A propeller motor on a spraying drone turns at up to 4,000 rpm and needs the shaft that centres its bell, bearings and propeller; drive torque goes from bell to propeller through pins, not through this part. Measured inward from the bell's outer face, the bell's 9.97 mm bore fills 0 to 6 mm, a shim 6 to 7, and two bearings with 10 mm bores 7 to 12 and 20.5 to 25.5; a spring washer pushes the inner bearing inward with 80 N, thrust pulls the bell outward with up to 69 N on some motors, and a circuit board lies at 30.7 mm. Outside the face sits a propeller hub 15 mm high with a 12.1 mm bore, and 4,000 shafts a year will see water and spray.

One diameter can serve bell, shim and both bearings, so the shaft is a plain 10 mm journal with a 12 mm head. The head stands 4 mm out of the bell and centres the propeller. Its shoulder also rests on the bell's face, so thrust can't pull the bell off, even if the press fit slackens.

At the inner end a groove, 9.6 mm across and 1.1 mm wide, starts where the second bearing ends. A circlip there holds the 80 N preload on a ledge 0.2 mm deep, at about 80 N / 6 mm² = 13 MPa. The shaft stops at 27.9 mm, clear of the board.

Free-cutting 303 stainless resists the spray and suits 4,000 turned parts a year. Both bearing seats, the bell's seat and the groove are cut in one chucking, so they run true to each other. The inner end is chamfered for pressing, and the head to lead the propeller on.

The part in OpenSCAD (millimetres):

```openscad
// Motor shaft. z runs outward, toward the propeller; the bell's outer face lies at z = 28.5.

$fn = 96;

shaft_d = 10;
bearing_z = 3;
spigot_d = 12;
spigot_h = 4;
shaft_end = 0.6;
groove_d = 9.6;
groove_w = 1.1;
bell_seat = 28.5;

module sleeve(d, bore, z0, z1) {
    rotate_extrude()
        translate([bore / 2, z0])
            square([(d - bore) / 2, z1 - z0]);
}

module shaft_blank() {
    r = shaft_d / 2;
    top = bell_seat + spigot_h;
    rotate_extrude()
        polygon([
            [0, shaft_end],
            [r - 0.4, shaft_end],
            [r, shaft_end + 0.4],
            [r, bell_seat],
            [spigot_d / 2, bell_seat],
            [spigot_d / 2, top - 0.5],
            [spigot_d / 2 - 0.5, top],
            [0, top]
        ]);
}

difference() {
    shaft_blank();
    sleeve(shaft_d + 1, groove_d, bearing_z - groove_w, bearing_z);
}
```
